This foot ties a leaning strut's cardan joint to a base plate. X, Y and Z start at the middle of its seat. The joint's pin runs along Y, 30 mm up, and the strut leans toward +Y.

- Base plate: 10 mm centre hole, 4 mm deep; four M5 threads on 45 by 26 mm, the 45 mm side turned 47° anticlockwise from X, seen from above. Another foot stands 77 mm away along that side.
- Pin: 8 mm diameter at its −Y end, 12 mm at its +Y end, ground to fit this part without play. A 13 mm washer bears at Y = −17.
- Between the supports: a cross with two bearings, 18.2 mm along the pin, reaching 12.7 mm below it when tilted.
- The strut's fork has ears 20 mm apart with 12 mm tip radius. It tilts up to 26° about the pin.
- Thrust 2,000 N, 3,000 N at peak, at 8 to 45° from upright.
- Vacuum, no oil; 60 a year.

The thrust has to reach the plate through a lug narrow enough for the fork to swing round it. At 26° the inner corner of an ear comes to 10 cos 26° − 12 sin 26° = 3.7 mm from the middle, so the neck is 7 mm wide and clears it by 0.2 mm. 

An 18.5 mm slot takes the cross and its bearings. Its floor is 13 mm below the pin, 0.3 mm clear of the tilted cross. The strut pushes toward −Y, so that ear is 7.9 mm thick and the other 5.1. Bending alone, the thick ear would see 2,000 × sin 45° × 13/73 = 252 MPa, and a 26° tilt adds 2,000 × cos 45° × sin 26° × 13/106 = 76 MPa; the pin, fitted in both ears, lowers that. At the 3,000 N peak the two come to 378 + 114 = 492 MPa.

Stainless 420 as sold yields near 345 MPa and needs no oil. That bears 2,000 N, but at the peak bending alone exceeds it by 147 MPa, more than the pin can be trusted to take off. So the foot is of 420 hardened and tempered to a yield of at least 600 MPa, 1.2 times the peak's 492. The block is treated before it is milled, so the bores keep their size; at about 27 HRC carbide tools still cut it well. The foot is milled from a block in four set-ups. An 8 mm flange, skewed 47°, carries the screws, and a 9.97 mm spigot locates it.

CAD program (CadQuery, mm):

```python
"""Lower foot right."""
# stainless steel 420, hardened and tempered before milling to a yield of at least 600 MPa: the thick ear sees 492 at the peak thrust

from math import sqrt
import cadquery as cq

CLEAR = {2: 2.3, 2.5: 2.9, 3: 3.4, 4: 4.5, 5: 5.5, 8: 9}  # clearance holes
EDGE = 0.5
SMALL_EDGE = 0.3
SLIP = 0.03
LOWER_SKEW = 47
FOOT_L, FOOT_W, FOOT_T, FOOT_CORNER = 60, 40, 8, 7
FOOT_HOLES, FOOT_SCREW = (45, 26), 5
SPIGOT_D = 10
SPIGOT_H = 3
JOINT_RISE = 30  # centre above the foot's seat
LUG_Y, LUG_EYE, LUG_NECK, LUG_BLEND = (-17, 14.5), 16, 7, 6.5  # the strut leans toward +y, and pushes against the thicker lug
BALL_THRUST = (8, 16, 5)
CROSS_WEB = 8.2
STACK = CROSS_WEB / 2 + BALL_THRUST[2]  # from the joint's centre to a thrust bearing's back
LUG_SLOT, LUG_SLOT_DEPTH, LUG_LEAD = (-STACK, STACK + 0.3), 21, 0.8  # only the pin's head touches the second bearing
PIN_SEATS = (8, 12)


def lug_line():
    """The edge of a foot's lug, seen along its pin: an eye on a neck, blended into the flange."""
    eye, neck, centre = LUG_EYE / 2, LUG_NECK / 2, LUG_NECK / 2 + LUG_BLEND
    drop = sqrt((eye + LUG_BLEND) ** 2 - centre**2)
    touch = (centre * eye / (eye + LUG_BLEND), JOINT_RISE - drop * eye / (eye + LUG_BLEND))
    bend = LUG_BLEND * sqrt(0.5)
    return (
        cq.Workplane("XZ", origin=(0, LUG_Y[1], 0))
        .moveTo(centre, FOOT_T)
        .threePointArc((centre - bend, FOOT_T + LUG_BLEND - bend), (neck, FOOT_T + LUG_BLEND))
        .lineTo(neck, JOINT_RISE - drop)
        .tangentArcPoint(touch, relative=False)
        .threePointArc((0, JOINT_RISE + eye), (-touch[0], touch[1]))
        .tangentArcPoint((-neck, JOINT_RISE - drop), relative=False)
        .lineTo(-neck, FOOT_T + LUG_BLEND)
        .tangentArcPoint((-centre, FOOT_T), relative=False)
        .close()
    )


foot = (
    cq.Workplane("XY")
    .rect(FOOT_L, FOOT_W)
    .extrude(FOOT_T)
    .edges("|Z")
    .fillet(FOOT_CORNER)
    .faces(">Z")
    .workplane()
    .rect(*FOOT_HOLES, forConstruction=True)
    .vertices()
    .hole(CLEAR[FOOT_SCREW])
    .rotate((0, 0, 0), (0, 0, 1), LOWER_SKEW)
)

foot = foot.union(lug_line().extrude(LUG_Y[1] - LUG_Y[0]))

(near, far), top = LUG_SLOT, JOINT_RISE + LUG_EYE / 2
slot = (
    cq.Workplane("YZ")
    .polyline([
        (near - LUG_LEAD, top),
        (near, top - LUG_LEAD),
        (near, top - LUG_SLOT_DEPTH),
        (far, top - LUG_SLOT_DEPTH),
        (far, top - LUG_LEAD),
        (far + LUG_LEAD, top),
    ])
    .close()
    .extrude(LUG_EYE, both=True)
)
foot = foot.cut(slot)

for y, d in zip(LUG_Y, PIN_SEATS):
    side = cq.Plane(origin=(0, y, JOINT_RISE), xDir=(0, 0, 1), normal=(0, y, 0))
    foot = foot.copyWorkplane(cq.Workplane(side)).cskHole(d, d + 2 * SMALL_EDGE, 90, depth=abs(y))

spigot = (
    cq.Workplane("XY")
    .circle((SPIGOT_D - SLIP) / 2)
    .extrude(-SPIGOT_H)
    .faces("<Z")
    .edges()
    .chamfer(EDGE)
)

result = foot.union(spigot)
```
